Design the bottom of a quadcopter's 380 g battery pack, changed by hand; 1,000 a year. Its underside lies on a 2 mm floor plate, with the plate's centre as datum. The plate has a 12.3 mm centre hole, a curved slot 5.3 mm wide at 31 mm radius for a 45° turn that ends at -110° from x, and 3.2 mm holes at y = 55 and -58 mm for M3 thumb screws from below. Three cells, 49 × 75 × 13 mm each, lie stacked around y = 6 mm. A 1.6 mm circuit board stands with its rear face at y = -40 mm, its pins pointing at the cells. A hood, 56 × 94 mm outside with 1.6 mm walls, closes the pack for good. Its front wall is notched from below for the board's two sockets, centred 16 mm above the plate: an XT60, 8.2 mm wide and 15.6 mm high, at x = 9 mm, and a JST-XH, 5.75 mm wide and 12.4 mm high, at x = -7 mm. Their plugs are pushed in toward the cells. The pack passes a 77 mm gap lengthwise. A hard landing loads it with about 120 N.

A lithium pack in strangers' hands calls for a flame-retardant plastic, so the tray is moulded in PC-ABS V0. It is 66 mm wide, which passes the gap, and 104 mm long, or 122 mm over its lugs, with a 2 mm floor and a 4 mm rim.

Two pegs below make it self-locating. A 12 mm pivot drops into the centre hole, and a 5 mm key peg runs along the slot to its end, where the screw holes line up. Both are 1.4 mm long, so they stay within the plate and the pack needs little lift. Lugs at each end hold threaded inserts for the thumb screws. The floor plate carries the landing load directly.

Between the rim and an inner lip 1.2 mm thick runs a groove with 0.1 mm of play each side, in which the hood is bonded. Ribs guide the board's lower edge. Behind it a bulkhead 39 mm high, as tall as the three cells, keeps its pins off the pouches.

CAD program (CadQuery, mm):

```python
"""Battery tray."""

import math
import cadquery as cq

DRAFT = 1
INSERT_D = 4
LEAD_IN = 0.3
PACK_W = 56
PACK_L = 94
PACK_WALL = 1.6
PACK_CORNER = 4
TRAY_W, TRAY_L, TRAY_T, TRAY_RIM, TRAY_CORNER, TRAY_BEAD = 66, 104, 2, 4, 7, 1.5
TRAY_LUG_YS, TRAY_LUG_D = (55, -58), 9
TRAY_LIP, GROOVE_PLAY = 1.2, 0.1  # the hood is bonded in the groove between rim and lip
HOOD_GATE_W, GATE_ROOM = 8, 0.8  # the gate at the hood's rear rim, and the tray's room for its vestige
PIVOT_D = 12
KEY_PEG_D = 5
KEY_PEG_R = 31
KEY_PEG_ANGLE = -110
PEG_H = 1.4
CELL = (49, 75, 13)
CELL_Y = 6
TAB_BOARD = (49, 40.8, 1.6)
TAB_BOARD_Y = -40
GUIDE_X, GUIDE, GUIDE_PLAY = 20, (6, 1.3, 2.5), 0.1  # ribs that hold the tab board
BULKHEAD = (26, 1.7, 3 * CELL[2])  # shields the cells from the board's pins
BACKING_RIB = (2, 1.5, 22)  # takes the plugs' push behind the board: x, thickness, height
PORT_Z = 16  # both sockets stand in the front wall
XT60_X = 9
XT60_BODY = (8.2, 8.5, 15.6)
XH_X = -7
XH_SOCKET = (7, 12.4, 5.75)
PORT_PLAY = 0.4


def lean(height, angle=DRAFT):
    return height * math.tan(math.radians(angle))


def pin(d, z_root, z_end, angle=DRAFT):
    """A drafted pin or cored hole that is d across at z_root and narrows toward z_end."""
    height = abs(z_end - z_root)
    tip = d / 2 - lean(height, angle)
    cone = cq.Solid.makeCone(d / 2, tip, height, cq.Vector(0, 0, z_root), cq.Vector(0, 0, z_end - z_root))
    return cq.Workplane(obj=cone)


CELL_FRONT = CELL_Y - CELL[1] / 2
PACK_PORTS = ((XT60_X, XT60_BODY[0], XT60_BODY[2]), (XH_X, XH_SOCKET[2], XH_SOCKET[1]))  # x, width, height


def board_guides(z, way):
    """Two pairs of ribs that take an edge of the tab board."""
    return (
        cq.Workplane("XY", origin=(0, TAB_BOARD_Y - TAB_BOARD[2] / 2, z))
        .rarray(2 * GUIDE_X, TAB_BOARD[2] + 2 * GUIDE_PLAY + GUIDE[1], 2, 2)
        .rect(*GUIDE[:2])
        .extrude(way * GUIDE[2])
    )


def pack_block(inset, height):
    return (
        cq.Workplane("XY", origin=(0, 0, TRAY_T))
        .box(PACK_W - 2 * inset, PACK_L - 2 * inset, height, centered=(True, True, False))
        .edges("|Z")
        .fillet(PACK_CORNER - inset)
    )


lip = PACK_WALL + GROOVE_PLAY
tray = (
    cq.Workplane("XY")
    .placeSketch(cq.Sketch().rect(TRAY_W, TRAY_L).vertices().fillet(TRAY_CORNER))
    .extrude(TRAY_RIM, taper=DRAFT)
    .faces(">Z")
    .edges()
    .fillet(TRAY_BEAD)
)
lugs = (
    cq.Workplane("XY", origin=(0, sum(TRAY_LUG_YS) / 2, 0))
    .slot2D(TRAY_LUG_YS[0] - TRAY_LUG_YS[1] + TRAY_LUG_D, TRAY_LUG_D, 90)
    .extrude(TRAY_RIM, taper=DRAFT)
)
tray = tray.union(lugs).cut(pack_block(-GROOVE_PLAY, TRAY_RIM))
gate = cq.Workplane("XY", origin=(0, PACK_L / 2, TRAY_T)).box(
    HOOD_GATE_W + 2 * GATE_ROOM, 2 * GATE_ROOM, TRAY_RIM, centered=(True, True, False)
)
tray = tray.cut(gate)  # the groove widens at the hood's gate
tray = tray.union(pack_block(lip, TRAY_RIM - TRAY_T).cut(pack_block(lip + TRAY_LIP, TRAY_RIM - TRAY_T)))

for x, width, height in PACK_PORTS:  # the lip rises behind each of the hood's notches, up to the socket
    tray = tray.union(
        cq.Workplane("XY", origin=(x, lip + TRAY_LIP / 2 - PACK_L / 2, TRAY_RIM))
        .rect(width + 2 * PACK_WALL, TRAY_LIP)
        .extrude(PORT_Z - (height + PORT_PLAY) / 2 - TRAY_RIM, taper=DRAFT)
    )

tray = tray.union(board_guides(TRAY_T, 1))
bulkhead = (
    cq.Workplane("XY", origin=(0, CELL_FRONT - BULKHEAD[1] / 2, TRAY_T))
    .rect(*BULKHEAD[:2])
    .extrude(BULKHEAD[2], taper=DRAFT / 2)
)
rib_length = CELL_FRONT - TAB_BOARD_Y - BULKHEAD[1] / 2
backing_rib = (
    cq.Workplane("XY", origin=(BACKING_RIB[0], TAB_BOARD_Y + rib_length / 2, TRAY_T))
    .rect(BACKING_RIB[1], rib_length)
    .extrude(BACKING_RIB[2], taper=DRAFT / 2)
)
tray = tray.union(bulkhead).union(backing_rib)

key_angle = math.radians(KEY_PEG_ANGLE)
key_peg = pin(KEY_PEG_D, 0, -PEG_H).translate(
    (KEY_PEG_R * math.cos(key_angle), KEY_PEG_R * math.sin(key_angle), 0)
)
tray = (
    tray.union(pin(PIVOT_D, 0, -PEG_H))
    .cut(pin(PIVOT_D - 2 * TRAY_T, TRAY_T, TRAY_T - PEG_H))
    .union(key_peg)
    .edges("<Z")
    .chamfer(LEAD_IN)
)
inserts = (
    cq.Workplane("XY")
    .pushPoints([(0, y) for y in TRAY_LUG_YS])
    .circle(INSERT_D / 2)
    .extrude(TRAY_RIM)
)

result = tray.cut(inserts)
```
